The spigot is the hollow pivot on which a small sight turns by hand. Use the lower face of the fixed head plate as z = 0, measured downward.

Three M1.6 countersunk screws come through the plate at 7 mm radius, 120° apart, and reach z = 2.05. The turning housing has a 17 mm bore; its thrust faces are at z = 1.0 and 3.75, the upper one in a 21 mm recess. A 0.2 mm washer, 17.1 × 20.4 mm, lies on each face. Below the second, a wave washer needs a gap of 0.45 mm, and the spigot may add ±0.02 mm to it.

A flanged nut with a 9 mm light bore closes the joint. It pulls up against the spigot's end; its M11 × 0.5 male thread starts 1 mm above its flange and reaches 4.1 mm. A 30 N push acts parallel to the axis, 71 mm off it. Greased, dusty, 6,000 a year.

The friction of this joint depends on the wave washer's gap, so the spigot sets it with nothing to adjust. The journal under the flange is 3.6 mm long, held to ±0.02 mm: 2.75 mm of housing, two 0.2 mm washers and the 0.45 mm gap.

I turn it from free-cutting C360 brass, which runs well in a greased aluminium bore. Journal, thrust face, end face and thread are cut in one chucking, so they stay square to each other. The journal is 16.94 mm, with 0.06 mm of play. The flange is 20.4 × 0.8 mm and dips into the housing's recess against dust and light.

The bore is threaded M11 × 0.5. An 11.6 mm mouth, 1.2 mm deep, clears the nut's plain neck so that the nut seats fully. Three M1.6 holes, 2.6 mm deep, run through the flange into the journal's wall, with about 0.7 mm of brass on each side. The part is blackened.

CAD program (FreeCAD, mm):

```python
"""Spigot.

Here z = 0 is the end face that the nut meets, and z points up; the head plate's lower face is at z = SPIGOT_L.
TOP, PAD_Z, PLATE_Z and SPIGOT_Z are heights in the whole sight, above the axis of its eyepiece.
"""

import FreeCAD as App
import Part
from FreeCAD import Vector
from math import cos, pi, sin

PLAY = 0.06
EDGE = 0.2
SCREW_D = 1.6
TOP = 12.5
WELL_D = 21
WELL_DEPTH = 0.7
SWIVEL_D = 17
SWIVEL_L = 2.75
PAD_Z = TOP - WELL_DEPTH - SWIVEL_L
PLATE_Z = 12.8
FLANGE_D = WELL_D - 0.6
WASHER_T = 0.2
SWIVEL_GAP = 0.45
SPIGOT_MOUTH_D, SPIGOT_MOUTH_L, SPIGOT_SCREW_R, SPIGOT_TAP_DEPTH = 11.6, 1.2, 7, 2.6
NUT_THREAD_D = 11
SPIGOT_Z = PAD_Z - WASHER_T - SWIVEL_GAP
SPIGOT_L, FLANGE_T = PLATE_Z - SPIGOT_Z, PLATE_Z - (TOP - WELL_DEPTH + WASHER_T)
SPIGOT_SCREWS = [(SPIGOT_SCREW_R * cos(a), SPIGOT_SCREW_R * sin(a)) for a in (0, 2 * pi / 3, 4 * pi / 3)]


def step(d, z0, z1):
    """A round step, or a bore, about z."""
    return Part.makeCylinder(d / 2, z1 - z0, Vector(0, 0, z0))


spigot = step(SWIVEL_D - PLAY, 0, SPIGOT_L - FLANGE_T).fuse(step(FLANGE_D, SPIGOT_L - FLANGE_T, SPIGOT_L))

# The lowest and the highest edge are the rims of the two end faces
edges = sorted(spigot.Edges, key=lambda e: e.CenterOfMass.z)
spigot = spigot.makeChamfer(EDGE / 2, [edges[0], edges[-1]])

spigot = spigot.cut(step(NUT_THREAD_D, 0, SPIGOT_L))
spigot = spigot.cut(step(SPIGOT_MOUTH_D, 0, SPIGOT_MOUTH_L))
for x, y in SPIGOT_SCREWS:
    spigot = spigot.cut(step(SCREW_D, SPIGOT_L - SPIGOT_TAP_DEPTH, SPIGOT_L).translated(Vector(x, y, 0)))

result = spigot
Part.show(result)
```
